- Drives a vacuum robot's floor roller from one end, and lets the owner take the roller out without tools.
- Datum: the end face of the roller's ABS core, on its axis.
- Core: 19 mm outside; bore 12.4 mm at the face, 12.2 mm at 8 mm depth. The joint is permanent.
- Drive gear: a square socket whose mouth is 3.5 mm beyond the datum, 5.45 mm across flats there and 5.3 mm at 6.6 mm depth. A 19 mm ball bearing surrounds it.
- The roller leaves the drive by moving 5.5 mm along its axis.
- Peak torque 0.28 N m at up to 1,200 rpm.
- Long hair creeps toward the bearing and must be held back.
- 60,000 a year.

The 5.5 mm of movement sets the reach: anything longer than 3.5 + 5.5 = 9 mm would stay caught in the gear. I end the square peg at 8.7 mm, which engages the socket by 5.2 mm.

The peg is 5.2 mm across, with 0.6 mm corner radii and a chamfered tip to find the socket. At 0.28 N m a solid square of this size sees 280 / (0.208 × 5.2³) = 9.6 MPa in shear, which ABS carries; a 2 mm hole cored from behind keeps the thick root from sinking and costs little strength.

The plug is a hollow sleeve, 12.3 mm across and 8 mm long, tapered to the core's bore so that glue fills a thin, even gap. ABS on ABS bonds well. Between plug and peg stands a flange 25 mm across and 2.3 mm thick. It overlaps the bearing all round and holds hair back. The mould parts at the flange and needs no slides.

The part in CadQuery (millimetres):

```python
"""Drive cap."""

import math
import cadquery as cq

DRAFT = 0.6  # degrees, on every face along a pull
CAP_T = 2.3
PEG_END = 8.7


def roller_cap():
    """A plug for the core's bore, with a flange that keeps hair off the bearing. z = 0 is the core's end."""
    profile = [(0, 0), (4.4, 0), (4.5, -8), (5.8, -8), (6.06, -7.6), (6.14, 0), (12.5, 0), (12.47, CAP_T), (0, CAP_T)]
    return cq.Workplane("XZ").polyline(profile).close().revolve(360, (0, 0), (0, 1))


# the square peg
peg = (
    cq.Workplane("XY", origin=(0, 0, CAP_T))
    .placeSketch(cq.Sketch().rect(5.2, 5.2).vertices().fillet(0.6))
    .extrude(PEG_END - CAP_T, taper=DRAFT)
    .faces(">Z")
    .edges()
    .chamfer(0.5)
)

bore_depth = PEG_END - 2
bore = (
    cq.Workplane("XY")
    .circle(2 / 2 + bore_depth * math.tan(math.radians(DRAFT)))
    .extrude(bore_depth, taper=DRAFT)
)

cap = roller_cap().union(peg).cut(bore)

result = cap
```
